A truck driver lifting a 3.4-tonne router from its operator's side must see where the forks go. The part sits at the lower edge of an upright steel side plate, 8 mm thick and 100 mm above the floor, and shows one fork's place. It also spreads the fork's push of about 10 kN along that edge. Forks are about 120 wide. The machine's feet stick out 140 beyond the side plate's outer face, and nothing may stick out further. At two a machine, 120 are made yearly.

A painted mark on the side plate would be hidden from a driver looking down, so I use a tongue that sticks out. It is S235, laser cut, welded under the edge and painted yellow.

It is 120 wide, like the fork, so the tongue itself is the mark. Its length of 130 starts 10 mm behind the side plate's inner face, passes under the 8 mm edge and ends 112 beyond the outer face, inside the 140 of the feet.

Over the edge the fork's push gives 10,000 / (120 x 8) = about 10 MPa. The tongue is 8 mm thick, which leaves 92 mm above the floor for the fork. The outer corners have a 15 mm radius, for shins.

CAD program (FreeCAD, mm):

```python
"""Fork plate. Marks where a truck's forks go under the base."""

import FreeCAD as App
import Part
from FreeCAD import Vector

FORK_PLATE = (120, 130, 8)
CORNER_RADIUS = 15

w, length, t = FORK_PLATE
plate = Part.makeBox(w, length, t, Vector(-w / 2, -length, -t))

# Round the two upright corners at the far end
far_corners = [
    e for e in plate.Edges
    if abs(e.BoundBox.ZLength - t) < 0.01 and abs(e.CenterOfMass.y + length) < 0.01
    and abs(abs(e.CenterOfMass.x) - w / 2) < 0.01
]
result = plate.makeFillet(CORNER_RADIUS, far_corners)
Part.show(result)
```
